This part rides up and down behind a mast and carries a film carriage. Datum: mast centre x = 0, carriage underside z = 0, mast rear face y = 0. Its front face lies at y 16. Stay within x ±120 and z 250 to 650.

On the front:
- four guide blocks, M6 screws from the rear at x ±44, z 294, 326, 589 and 621
- two bearing lugs, M6 from the rear at x ±54, z 535 and 565
- a 5 mm steel lifting blade, fixed for good at x 0, z 420 to 535
- a 6 mm pin that holds a spring, at x 0, z 627
- M5 screws at x −38, z 432, 448, 492 and 508, and at x 38, z 486 and 514

The carriage's sheet back lies flat on the rear. It hangs on 10 mm dowels at x −35 and 75, z 390, and is held by M6 screws at x 10 and 75, z 345 and 552.

Bending reaches 160 N m. 200 a year.

Everything mates with two parallel faces, so a flat plate is enough: 190 × 365 mm, from z 270 to 635, with 10 mm corners. In S235 the lifting blade can be welded on.

Thickness comes from bending and threads. At 8 mm the weakest row, through two countersunk holes, has a modulus of 163 × 8² / 6 = 1,740 mm³. Then 160 N m gives 92 MPa, well under the 235 MPa yield. The same 8 mm gives the carriage's M6 screws and the M5 screws enough thread in the plate itself, so no nuts are needed behind it.

The carriage's back must lie flat, so the twelve screws that come from the rear are countersunk. The two dowel holes are reamed to 9.97 mm for a press fit. The dowels take the carriage's weight while its four screws are driven.

The laser cuts the outline and the holes; tapping, reaming and countersinking follow.

CAD program (CadQuery, mm):

```python
"""Support. Here the mast's rear face lies at y = 405, so the brief's y 16 is 421; x and z are the brief's."""

import cadquery as cq

SIDES = (1, -1)  # left, right
CLEAR = {3: 3.4, 4: 4.5, 5: 5.5, 6: 6.6, 8: 9, 10: 11, 12: 13.5}
DOWEL_HOLE = 9.97  # reamed for dowels of 10 m6

# places are (z, x), as on the ZX plane
SUPPORT_X, SUPPORT_Y, SUPPORT_T, SUPPORT_Z0, SUPPORT_Z1 = 95, 421, 8, 270, 635
SLIDER_ZS = (310, 605)
SLIDER_SCREW_X = 44
SLIDER_SCREWS = [(z + dz, s * SLIDER_SCREW_X) for z in SLIDER_ZS for s in SIDES for dz in (-16, 16)]  # from the rear: a slider is set or changed in the standing mast
CATCH_Z = 558
CATCH_LUG_X = 48
CATCH_LUG_T = 12
CATCH_LUG_ZS = (-31, 15)
CATCH_SCREWS = [
    (CATCH_Z + z, s * (CATCH_LUG_X + CATCH_LUG_T / 2))
    for s in SIDES
    for z in (CATCH_LUG_ZS[0] + 8, CATCH_LUG_ZS[1] - 8)
]
CATCH_PIN_Z = 627
CATCH_PIN_D = 6
FLAG_ZS = (440, 500)
FLAG_SCREWS = [(z + dz, -38) for z in FLAG_ZS for dz in (-8, 8)]
CARRIER_Z = 500
CARRIER_SCREWS = [(CARRIER_Z + z, 38) for z in (-14, 14)]
BACK_Y = SUPPORT_Y + SUPPORT_T
CARRIAGE_SCREWS = [(z, x) for x in (10, 75) for z in (345, 552)]
HANGER_PINS = [(390, x) for x in (-35, 75)]

support = (
    cq.Workplane("ZX", origin=(0, SUPPORT_Y, (SUPPORT_Z0 + SUPPORT_Z1) / 2))
    .rect(SUPPORT_Z1 - SUPPORT_Z0, 2 * SUPPORT_X)
    .extrude(SUPPORT_T)
    .edges("|Y")
    .fillet(10)
    .copyWorkplane(cq.Workplane("ZX", origin=(0, BACK_Y, 0)))
    .pushPoints(SLIDER_SCREWS + CATCH_SCREWS)
    .cskHole(CLEAR[6], 2 * 1.12 * 6, 90)
    .pushPoints([(CATCH_PIN_Z, 0)])
    .hole(CATCH_PIN_D)
    .pushPoints(CARRIAGE_SCREWS)
    .hole(6)
    .pushPoints(HANGER_PINS)
    .hole(DOWEL_HOLE)
    .pushPoints(FLAG_SCREWS + CARRIER_SCREWS)
    .hole(5)
)

result = support
```
